The print head of a wall printer is a box 150 high. Its side cover has a service window for dampers, printhead and board, and this lid closes it. Measure y from the head's tail toward the wall, z from its mid-height.

- The window runs from y 28 to 368 and z −57 to 57.
- M3 threads in the cover: z 65.5 at y 70, 215 and 355; z −65.5 at y 215 and 355. One more is in the tail wall at y 6, z −55.
- A nose shield 1 thick lies on the same face from y 374 onward.
- A fixed plate stands 4 mm off the cover's face, and the head slides 152 past it. With the head fully out it still covers everything behind y 46 above z −36.

The lid must come off with the head out. M3 button heads are 1.65 high. Keep ink mist out and light in weight. 200 a year.

The 4 mm beside the fixed plate sets the thickness. With 1 mm sheet and 1.65 mm screw heads, 1.35 mm is left. So the lid is flat, with no rim or handle, laser cut from 5052-H32 and powder coated.

It is 373.5 long and 144 high. It starts flush with the tail and ends 0.5 mm before the nose shield, which has the same thickness, so the side looks like one surface. It overlaps the window by 15 mm above and below and by 5.5 mm at the front, enough to keep mist out without a seal.

Six 3.4 mm holes follow the threads. With the head out all of them lie clear of the fixed plate: the top row starts ahead of it, and the tail screw is below it. The lid is then drawn out toward the wall.

The model, in CadQuery:

```python
"""Head lid. With the head run out all its screws are clear of the fixed plate, and it is drawn out toward the wall."""

import cadquery as cq

BOTH = (-1, 1)
CLEAR = {3: 3.4, 4: 4.5, 5: 5.5, 6: 6.6, 8: 9}
HEAD_X = 42
HEAD_Z = 75
HEAD_L = 406
COVER_T = 1.5
TAIL_Y = 6
WALL_ZS = (-55, 55)
SHIELD_L = 34
SIDE_LID_T = 1
SIDE_LID_SCREWS = [(y, s * 65.5) for s, ys in zip(BOTH, ((215, 355), (70, 215, 355))) for y in ys]


t, length = SIDE_LID_T, HEAD_L - SHIELD_L + 1.5
side = cq.Workplane("YZ", origin=(-HEAD_X, 0, 0))

holes = (
    side.pushPoints(SIDE_LID_SCREWS + [(TAIL_Y, WALL_ZS[0])])
    .circle(CLEAR[3] / 2)
    .extrude(-t)
)

result = (
    side.center(length / 2, 0)
    .rect(length, 2 * HEAD_Z - 4 * COVER_T)
    .extrude(-t)
    .edges("|X")
    .fillet(2)
    .cut(holes)
)
```
